A small upright vessel in a freezer's refrigerant circuit lets liquid settle out of vapour. This part closes its lower end and lets two tubes in.

- The vessel is copper tube, 35 mm outside with a 1.5 mm wall.
- A 6 mm copper tube enters from below, 8 mm to one side of the vessel's axis, and runs on up inside.
- A 2 mm copper capillary drains the liquid, 8 mm to the other side.
- Pressure inside: up to 25 bar.
- The joints are buried in foam and can never be reached again, so they must stay tight for the life of the freezer.
- The part must find its own depth in the vessel when the circuit is put together in a jig.
- Needed: 400 a year.

Everything it joins is copper, so this is copper too, and one phosphor-copper filler brazes all three joints without flux. It is turned from bar and drilled, which suits a small round part.

A 31.8 mm spigot goes 8 mm into the vessel's 32 mm bore. The 0.2 mm difference draws the filler in. A 35 mm collar, 4 mm thick, stops on the tube's end and sets the depth.

At 25 bar the end is pushed out with 2.5 × π × 16² = 2,010 N. The brazed lap is π × 31.8 × 8 = 800 mm², so it sees 2.5 MPa.

The two holes, 6.2 and 2.2 mm, run through the full 12 mm, which gives each tube a long lap. They lie 16 mm apart with 11.8 mm of metal between them.

The model, in CadQuery:

```python
"""Separator bottom."""

import cadquery as cq

LIQUID = (6, 0.8, 20)
CAPILLARY = (2, 0.7, 10)
VESSEL = (35, 1.5)
OFFSET = 8
CAP_L = 12
GAP = 0.2
SOCKET = 8


def spigot(d, length, tube):
    """A round end piece, standing on z = 0, whose top goes into a tube."""
    return (
        cq.Workplane("XY")
        .circle(d / 2)
        .extrude(length - SOCKET)
        .faces(">Z")
        .workplane()
        .circle((tube[0] - 2 * tube[1] - GAP) / 2)
        .extrude(SOCKET)
    )


bottom = (
    spigot(VESSEL[0], CAP_L, VESSEL)
    .faces(">Z")
    .workplane(origin=(0, 0, 0))
    .pushPoints([(OFFSET, 0)])
    .hole(LIQUID[0] + GAP)
    .pushPoints([(-OFFSET, 0)])
    .hole(CAPILLARY[0] + GAP)
)

result = bottom
```
